The outer end of a robot's climbing arm needs a part that turns its small belt track round.

Stations are in mm outward from the inner bearing's inner face.

- Two ball bearings 8 x 16 x 5 at 0 to 5 and 20 to 25. An M8 axle screw clamps their inner rings over a 15 mm spacer; its head, 14 across, fills 25.5 to 30.
- The track's inside runs at a radius of 26. It is 36 wide, from −3.5 to 32.5.
- The belt in it is 19.1 wide, centred on 14.5, with inward teeth 2.3 high. The belt must not wander sideways.
- A fixed plate stands at −1.5.
- Load: 240 N from the ground, plus belt pull, at about 530 rpm.
- Water, grit and stair edges.
- 120 a year.

This is a round part with a bearing seat in each end, so it is turned, in 6061-T6 left bright.

The belt's teeth needn't drive it. A groove 47.3 mm across lets them hang free by 0.05 mm, while the track's edges run on two rims of 52 mm. The groove is 20.1 mm wide, so its flanks guide the belt with 0.5 mm of play a side.

Each bearing is pressed into a seat of 15.99 mm. The rib between them is 14.7 mm long against the spacer's 15. The inner bearing goes home on the rib. Then, with the roller and that bearing flat on a plate and the spacer in, the outer bearing is pressed by both its rings only until it meets the spacer, 0.3 mm short of the rib. So the axle screw clamps the inner rings without squeezing the balls sideways; with both bearings home on the rib, the spacer would force the inner rings 0.3 mm too far apart. The rib's 13 mm bore clears the spacer.

At 31.5 mm long, the roller stays 1.5 mm off the plate and reaches past the screw's head, which lies sheltered in the outer seat.

The part in OpenSCAD (millimetres):

```openscad
/* Tip roller. z counts outward from the robot's middle plane: the inner bearing's inner face, station 0 of the brief, is at z = 242.5.
   Its rib is shorter than the spacer between the inner rings, and the outer bearing stops at the spacer, so the axle screw doesn't load the balls. */

$fn = 96;

FLIPPER_TRACK_Y = [239, 275];
BELT_PLAY = 0.5;
BELT_TOOTH = [6.1, 4.4, 2.3];
FLIPPER_BELT = [67, 19.1];
FLIPPER_GROOVE_Y = [for (way = [-1, 1])
    (FLIPPER_TRACK_Y[0] + FLIPPER_TRACK_Y[1]) / 2 + way * (FLIPPER_BELT[1] / 2 + BELT_PLAY)];
TIP_R = 26;
TIP_BEARING_Y = [242.5, 262.5];
SNUG = 0.01;

low = TIP_BEARING_Y[0];
top = 274;
floor_z = TIP_BEARING_Y[1] - 0.3;
groove = 2 * (TIP_R - BELT_TOOTH[2]) - 0.1;
d = 16 - SNUG;
near = FLIPPER_GROOVE_Y[0];
far = FLIPPER_GROOVE_Y[1];

module roller() {
    rotate_extrude()
        polygon([
            // inner end
            [d / 2 + 0.3, low],
            [TIP_R - 0.5, low],
            [TIP_R, low + 0.5],
            // belt groove
            [TIP_R, near],
            [groove / 2, near],
            [groove / 2, far],
            [TIP_R, far],
            // outer end
            [TIP_R, top - 1],
            [TIP_R - 1, top],
            [d / 2 + 0.3, top],
            [d / 2, top - 0.3],
            // bearing seats and the rib between them
            [d / 2, floor_z],
            [13 / 2, floor_z],
            [13 / 2, low + 5],
            [d / 2, low + 5],
            [d / 2, low + 0.3]
        ]);
}

roller();
```
